This part is a complete disposable 96-well sample plate; 500,000 are needed a year. Datum: centre of the footprint, on the underside.

- Footprint 127.76 × 85.48 mm; outside flange 2.41 mm high, at least 1.27 mm wide.
- Wells at 9 mm pitch, 12 × 8, centred on the datum. Each holds 1 ml with 4 mm free, and drains to a pipette tip.
- Mat plugs are 7.2 mm across and 4 mm long, under a 0.8 mm sheet. Mats and heat-sealed films measure 112 × 73 mm.
- Loose lids fit tops from 122.5 × 80.5 mm.
- Plates stack with seals untouched, at most 0.5 mm off centre.
- Height up to 48 mm; filled mass up to 220 g.
- Spinning at 3,500 g on a flat floor: 34 N of liquid a well, plus the part's own weight.
- A gripper squeezes the long sides with 20 N.
- Direction can be felt through gloves.
- Water, ethanol, DMSO, bleach; -80 to 121 °C.

Heat, DMSO and the yearly number point to injection-moulded medical polypropylene, drawn in one straight pull.

The plugs set a 7.0 mm bore with a 7.5 mm lead-in. At 40.3 mm deep it holds 1.15 ml below the free 4 mm, and a half-round bottom gathers the last drop. Each mouth has its own rim, 0.5 mm high, so film seals every well separately.

A solid body would be too heavy, so 0.7 mm tubes hang from a 1 mm deck, tied by thin webs. Twenty-four side ribs and six end ribs take the spin load to a skirt that thickens downward over the flange.

In a stack, a 1 mm recess under the flange locates on the deck below, and the rib feet rest there. Well bottoms then clear the lower rims by 1 mm; the mat takes 0.8 mm. Two cut corners give direction. The gate hides in a dimple below the sealing plane. Spin stress nears yield and needs testing.

CAD program (FreeCAD, mm):

```python
"""Plate."""

import FreeCAD as App
import Part
from FreeCAD import Vector
from math import cos, radians, sin, tan

length, width = 127.76, 85.48
flange_h = 2.41
flange_r = 3
stack_play = 0.3  # a side, between the recess in the flange and the deck of the plate below
seat_z = 1  # depth of that recess: here the rib feet rest on that deck
deck_l, deck_w, deck_z = 122.5, 80.5, 43
corner_r, edge_r = 0.6, 0.3
wall = 1  # at the deck
draft = 1
skirt_draft = 1.5  # outside: the skirt thickens downward and stands over the flange's foot, for the centrifuge
corner_cut = 8  # at both ends of row H
ledge_z = 31.5
columns, rows, pitch = 12, 8, 9
bore = 7
well_wall = 0.7
well_draft = 0.75
rim_d, rim_h = 8.5, 0.5
seal_room = 1  # in a stack, between the well bottoms and the rims below, for a film or a mat
lead_w, lead_h = 0.25, 0.5  # lead-in for the plugs of a sealing mat
end_ribs, end_rib_pitch = 3, 3 * pitch
foot_w, foot_z = 1.5, 3.5
foot_draft = 40  # the foot widens upward, to carry the wells in a centrifuge
rib_t, side_rib_t, end_rib_t = 0.6, 0.8, 1  # at the feet
rib_draft = 0.5
web_z = 4.5  # lower edge of the webs that tie the wells together
tie_shift, tie_t = 1.6, 1  # the web that takes an end rib stands outside its column, which keeps the joint slim
dimple_d, dimple_h, dimple_angle = 3.6, 0.1, 118
pad_d, pad_h = 6, 1
height = deck_z + rim_h
bottom_z = seat_z + rim_h + seal_room
gate_z = deck_z - dimple_h - dimple_d / 2 / tan(radians(dimple_angle / 2))
grid_x, grid_y = (columns - 1) * pitch / 2, (rows - 1) * pitch / 2
origin, up = Vector(0, 0, 0), Vector(0, 0, 1)


def lean(rise, angle=draft):
    return rise * tan(radians(angle))


def spread(count, step=pitch):
    """Evenly spaced positions about zero."""
    return [(i - (count - 1) / 2) * step for i in range(count)]


def edges_at(shape, z):
    """The edges that lie at height `z`."""
    return [e for e in shape.Edges if abs(e.CenterOfMass.z - z) < 1e-4 and e.BoundBox.ZLength < 0.01]


def rectangle(size_x, size_y, z, r=0):
    """A closed outline about the Z axis, with its corners rounded to `r`."""
    x, y = size_x / 2, size_y / 2
    if not r:
        return Part.makePolygon([Vector(-x, -y, z), Vector(x, -y, z), Vector(x, y, z), Vector(-x, y, z), Vector(-x, -y, z)])
    centres = [(x - r, y - r), (r - x, y - r), (r - x, r - y), (x - r, r - y)]
    bends = [Part.makeCircle(r, Vector(cx, cy, z), up, 90 * i, 90 * i + 90) for i, (cx, cy) in enumerate(centres)]
    sides = [Part.makeLine(a.Vertexes[-1].Point, b.Vertexes[0].Point) for a, b in zip(bends, bends[1:] + bends[:1])]
    return Part.Wire([edge for pair in zip(bends, sides) for edge in pair])


def drafted(size_x, size_y, rise, angle, z=0, r=0):
    """A block on a rectangle at `z` that narrows by `angle` along `rise`, up or down."""
    inward = lean(abs(rise), angle)
    start = rectangle(size_x, size_y, z, r)
    end = rectangle(size_x - 2 * inward, size_y - 2 * inward, z + rise, r and r - inward)
    return Part.makeLoft([start, end], True, True)


def housing(inset, taper):
    """Skirt and deck as a solid with two cut corners: the outside, or the room `inset` within it."""
    body = drafted(deck_l - 2 * inset, deck_w - 2 * inset, seat_z + inset - deck_z, -taper, deck_z - inset)
    for side in (-1, 1):
        middle = Vector(side * (deck_l - corner_cut) / 2, (corner_cut - deck_w) / 2, deck_z)
        outward = Vector(side, -1, 0).normalize()
        corner = drafted(corner_cut, 2 * corner_cut, ledge_z - inset - deck_z, taper)
        corner.Placement = App.Placement(
            middle + outward * (corner_cut / 2 - inset), App.Rotation(Vector(1, 0, 0), outward)
        )
        body = body.cut(corner)
    uprights = [e for e in body.Edges if e.BoundBox.ZLength > ledge_z / 2]
    body = body.makeFillet(corner_r, uprights)
    return body.makeFillet(edge_r, edges_at(body, deck_z - inset))


def well(inset, lead_in=False):
    """A tapered, round-ended well as a solid: its outside, or its bore `inset` within it."""
    mouth_r, tip_z = bore / 2 + well_wall - inset, bottom_z + inset
    angle = radians(well_draft)
    ball_r = (mouth_r - lean(height - tip_z, well_draft)) * cos(angle) / (1 - sin(angle))
    mouth = [Vector(mouth_r, 0, height)]
    if lead_in:
        mouth = [Vector(mouth_r - lean(lead_h, well_draft), 0, height - lead_h), Vector(mouth_r + lead_w, 0, height)]
    half = (angle + radians(90)) / 2
    tip = Vector(0, 0, tip_z)
    middle = Vector(ball_r * cos(half), 0, tip_z + ball_r - ball_r * sin(half))
    end = Vector(ball_r * cos(angle), 0, tip_z + ball_r - ball_r * sin(angle))
    ball = Part.Arc(tip, middle, end).toShape()
    sides = Part.makePolygon([end] + mouth + [Vector(0, 0, height), tip])
    return Part.Face(Part.Wire([ball] + sides.Edges)).revolve(origin, up, 360)


def rib(outline, thickness=rib_t):
    """A drafted rib along X that hangs from the deck; `outline` is its lower edge, as (x, z) points."""
    top_z = deck_z - wall / 2
    top_t = thickness + 2 * lean(top_z - seat_z, rib_draft)
    section = [(-thickness / 2, seat_z), (thickness / 2, seat_z), (top_t / 2, top_z), (-top_t / 2, top_z)]
    section = [Vector(-length / 2, y, z) for y, z in section + section[:1]]
    bar = Part.Face(Part.makePolygon(section)).extrude(Vector(length, 0, 0))
    profile = outline + [(outline[-1][0], top_z), (outline[0][0], top_z)]
    profile = [Vector(x, -top_t, z) for x, z in profile + profile[:1]]
    return bar.common(Part.Face(Part.makePolygon(profile)).extrude(Vector(0, 2 * top_t, 0)))


def foot(wells_at, skirt_at):
    """Lower edge of a rib, from the outer wells down to its foot in the skirt."""
    heel = skirt_at - wall + lean(deck_z - wall - seat_z)
    toe = heel - foot_w
    return [(wells_at, web_z), (toe - lean(foot_z - seat_z, foot_draft), foot_z), (toe, seat_z), (heel + wall / 5, seat_z)]


def web(span, thickness=rib_t):
    """A rib along X from well to well."""
    return rib([(-span / 2, web_z), (span / 2, web_z)], thickness)


side_rib = rib([(grid_y, web_z)] + foot(grid_y + bore / 2, deck_w / 2), side_rib_t)
end_rib = rib(foot(grid_x + tie_shift, deck_l / 2), end_rib_t)
tie = web(pitch, tie_t).rotated(origin, up, 90).translated(Vector(grid_x + tie_shift, 0, 0))
row_web, column_web = web(2 * grid_x), web(pitch).rotated(origin, up, 90)
gaps = [(x, y) for x in spread(columns) for y in spread(rows - 1)]
plain_gaps = [(x, y) for x, y in gaps if abs(x) < grid_x or y % end_rib_pitch]
wells = [(x, y) for x in spread(columns) for y in spread(rows)]
tube, cup = well(0), well(well_wall, lead_in=True)
outside, room = housing(0, skirt_draft), housing(wall, draft)

# Flange, skirt and deck, hollowed from below
plate = drafted(length, width, flange_h, draft, r=flange_r).fuse(outside).removeSplitter()
plate = plate.makeFillet(edge_r, edges_at(plate, flange_h))
recess = drafted(deck_l + 2 * stack_play, deck_w + 2 * stack_play, seat_z, draft, r=corner_r + stack_play)
recess = recess.makeFillet(edge_r, edges_at(recess, seat_z))
plate = plate.cut(recess).cut(room)

# Sealing rims
rims = [Part.makeCone(rim_d / 2, rim_d / 2 - lean(rim_h), rim_h, Vector(x, y, deck_z)) for x, y in wells]
plate = plate.fuse(rims)

# Gate pad and dimple
plate = plate.fuse(Part.makeCone(0, pad_d / 2, pad_h, Vector(0, 0, deck_z - wall - pad_h)))
plate = plate.cut(Part.makeCone(0, dimple_d / 2, deck_z - dimple_h - gate_z, Vector(0, 0, gate_z)))
plate = plate.cut(Part.makeCylinder(dimple_d / 2, dimple_h, Vector(0, 0, deck_z - dimple_h)))

# A rib from each long wall to each column, three ribs at each end, and webs from well to well
plate = plate.fuse([side_rib.rotated(origin, up, a).translated(Vector(x, 0, 0)) for x in spread(columns) for a in (90, 270)])
plate = plate.fuse([
    part.rotated(origin, up, a).translated(Vector(0, y, 0))
    for y in spread(end_ribs, end_rib_pitch)
    for a in (0, 180)
    for part in (end_rib, tie)
])
plate = plate.fuse([row_web.translated(Vector(0, y, 0)) for y in spread(rows)])
plate = plate.fuse([column_web.translated(Vector(x, y, 0)) for x, y in plain_gaps])
plate = plate.removeSplitter()

# Wells, each turned so that the seam of its wall lies within a row web
plate = plate.fuse([tube.rotated(origin, up, 180 if x > 0 else 0).translated(Vector(x, y, 0)) for x, y in wells])
plate = plate.cut([cup.translated(Vector(x, y, 0)) for x, y in wells])

result = plate.removeSplitter()
Part.show(result)
```
